Needed, 300 a year: a holder for the outer ring of a ball bearing, in one cheek of a robot's wrist. All distances are in mm from the wrist's middle plane, along the bearing's axis.

The bearing is 50 × 65 × 7 and lies from 57 to 64. A gearbox on the other side already fixes the head sideways, so this bearing has to float. A wave washer, Ø64.6 outside and Ø61 inside, 2 high when fitted, pushes on its outer ring from the far side with 50 N.

The cheek has a Ø72 bore from 56 to 68. At 68 is its outer floor, with eight M4 threads on Ø83, the first at 22.5°, in a recess of 49 radius. The swinging head comes up to 54. A shaft passes through the middle, and its belt pulley starts at 80. The load across the bearing is about 1 kN.

The holder is a flanged ring put in from outside, so that the bearing can be fitted after the head is in place. It is turned from 6061-T6 hollow bar and drilled. At 1 kN, aluminium is strong enough.

A spigot fits the Ø72 bore with 0.04 mm of play and starts at 56.5, so it stays 2.5 mm clear of the head. The flange is Ø93 and 8 mm thick. It ends at 76, 4 mm short of the pulley, and takes eight M4 screws.

The Ø65 seat runs from the inner end to a shoulder at 66. With the bearing ending at 64, that leaves exactly 2 mm for the wave washer. Beyond the shoulder the bore is Ø61, so the washer bears on a 2 mm ledge and the shaft passes freely. The wall round the bearing is 3.5 mm.

The part in CadQuery (millimetres):

```python
"""Bearing cheek."""

import cadquery as cq

CLEARANCE = {3: 3.4, 4: 4.5, 5: 5.5, 6: 6.6, 8: 9, 10: 11, 12: 13.5, 16: 18}  # ISO 273
PLAY = 0.04  # of a spigot in its seat, taken off the spigot's diameter: H7/h7 gives 0 to 0.06 at 72 mm

# strain wave, size 20, with an input shaft on two bearings
BEND_UNIT_OD, BEND_UNIT_FLANGE, BEND_UNIT_BODY = 93, 8, 72
BEND_UNIT_PCD, BEND_UNIT_COUNT, BEND_UNIT_SCREW = 83, 8, 4
CHEEK_IN = 56
CHEEK_FLOOR = 68


def fit(d):
    """The radius of a spigot or journal that slides into a seat of this size."""
    return (d - PLAY) / 2


CHEEK_BEARING, CHEEK_BEARING_Y = (50, 65, 7), 57
CHEEK_TOP = CHEEK_FLOOR + BEND_UNIT_FLANGE
WAVE_H = 2
CHEEK_SEAT, CHEEK_SHOULDER = CHEEK_BEARING[1] / 2, CHEEK_BEARING_Y + CHEEK_BEARING[2] + WAVE_H
BEARING_CHEEK = [
    (CHEEK_SEAT, CHEEK_IN + 0.5),
    (fit(BEND_UNIT_BODY), CHEEK_IN + 0.5),
    (fit(BEND_UNIT_BODY), CHEEK_FLOOR),
    (BEND_UNIT_OD / 2, CHEEK_FLOOR),
    (BEND_UNIT_OD / 2, CHEEK_TOP),
    (30.5, CHEEK_TOP),
    (30.5, CHEEK_SHOULDER),
    (CHEEK_SEAT, CHEEK_SHOULDER),
]

cheek = cq.Workplane("XZ").polyline(BEARING_CHEEK).close().revolve(360, (0, 0, 0), (0, 1, 0))

# Both rims of the flange, its bore, then the mouth and the nose of the spigot
cheek = cheek.edges("%CIRCLE").edges(cq.selectors.RadiusNthSelector(-1)).chamfer(0.5)
cheek = cheek.faces(">Z").edges(cq.selectors.RadiusNthSelector(0)).chamfer(0.5)
cheek = cheek.faces("<Z").edges(cq.selectors.RadiusNthSelector(0)).chamfer(0.5)
cheek = cheek.faces("<Z").edges(cq.selectors.RadiusNthSelector(-1)).chamfer(0.8)

result = (
    cheek.faces(">Z")
    .workplane(origin=(0, 0, CHEEK_TOP))
    .polarArray(BEND_UNIT_PCD / 2, 180 / BEND_UNIT_COUNT, 360, BEND_UNIT_COUNT)
    .hole(CLEARANCE[BEND_UNIT_SCREW])
)
```
